This part is the insulating wall of a sealed 1,800 V power switch in a dusty cabinet. Its lower end, z = 0, joins an anode sheet ring that touches it from 56.5 to 62 mm diameter; its upper end, z = 19 mm, joins a similar cathode ring. A gate tube, 1.5 mm in diameter with a 3 mm collar 0.5 mm thick, passes radially through the wall at z = 14.5 mm, with the collar flush outside. All joints are gas-tight furnace joints. Inside, a rubber ring 53.4 mm across has lugs out to 55.2 mm, which the wall must squeeze lightly. The outside may reach 70 mm, and the surface path from anode ring to gate collar must be at least 15 mm. The maker needs 20,000 a year.

Alumina insulates, holds gas and survives brazing. I press it isostatically, turn and drill it before firing, and metallise the joints.

The 54.5 mm bore squeezes the lugs by 0.35 mm each. With a 64.5 mm outside diameter the wall is 5 mm thick and covers both sheet lands.

The gate collar's lower edge is only 13 mm above the lower end. Even with the strip of end face outside the anode ring, a plain wall gives about 14 mm of surface. Four grooves below the collar add about 1 mm each, for 18 mm in total. They are rounded, 0.5 mm at the root and 0.8 mm at the ribs, and leave about 3.9 mm of wall.

Firing scatters sizes by about 1%, so the ends and the 1.65 mm gate hole are finished with diamond. A recess, 3.3 mm across and 0.5 mm deep, seats the collar.

The model, in OpenSCAD:

```openscad
// Insulator.

$fn = 192;

ANODE_HEAD = 2;
CERAMIC_D = 64.5;
CERAMIC_H = 19;
CERAMIC_BORE = 54.5;
CERAMIC_CHAMFER = 0.3;
RIBS = 4;
RIB_PITCH = 2.9;
RIB_R = 0.8;
GROOVE_FIRST = 2.6;
GROOVE_W = 1.9;
GROOVE_R = 0.5;
GATE_Z = 17;
GATE_ANGLE = -30;
GATE_HOLE = 1.65;
RECESS_D = 3.3;
RECESS_DEPTH = 0.5;
SHEET = 0.5;
TUBE_L = 8;
CERAMIC_Z = ANODE_HEAD + SHEET;
eps = 0.01;

// The place at radius x on the gate's axis, with Z pointing outward.
module on_gate(x) {
    rotate([0, 0, GATE_ANGLE])
        translate([x, 0, GATE_Z])
            rotate([0, 90, 0])
                children();
}

module groove() {
    polygon([
        [0, -GROOVE_W / 2],
        [eps, -GROOVE_W / 2],
        [eps, GROOVE_W / 2],
        [0, GROOVE_W / 2],
        [-GROOVE_W * cos(30), 0]
    ]);
}

// The grooved outside, with its inner side lying within the bore.
module ribs() {
    inner = CERAMIC_BORE / 2 - 2 * RIB_R;
    offset(r = RIB_R, $fn = 32) offset(delta = -RIB_R)
        offset(r = -GROOVE_R, $fn = 32) offset(delta = GROOVE_R)
            difference() {
                translate([inner, 0])
                    square([CERAMIC_D / 2 - inner, CERAMIC_H]);
                for (i = [0 : RIBS - 1])
                    translate([CERAMIC_D / 2, GROOVE_FIRST + i * RIB_PITCH])
                        groove();
            }
}

module wall() {
    r = CERAMIC_BORE / 2;
    c = CERAMIC_CHAMFER;
    intersection() {
        ribs();
        // chamfered edges of the bore
        polygon([
            [r, c],
            [r + c, 0],
            [CERAMIC_D / 2 + 1, 0],
            [CERAMIC_D / 2 + 1, CERAMIC_H],
            [r + c, CERAMIC_H],
            [r, CERAMIC_H - c]
        ]);
    }
}

module gate_hole() {
    translate([0, 0, -TUBE_L])
        cylinder(d = GATE_HOLE, h = TUBE_L, $fn = 96);
    translate([0, 0, -RECESS_DEPTH])
        cylinder(d = RECESS_D, h = RECESS_DEPTH + 1, $fn = 96);
}

difference() {
    rotate_extrude() wall();
    translate([0, 0, -CERAMIC_Z])
        on_gate(CERAMIC_D / 2)
            gate_hole();
}
```
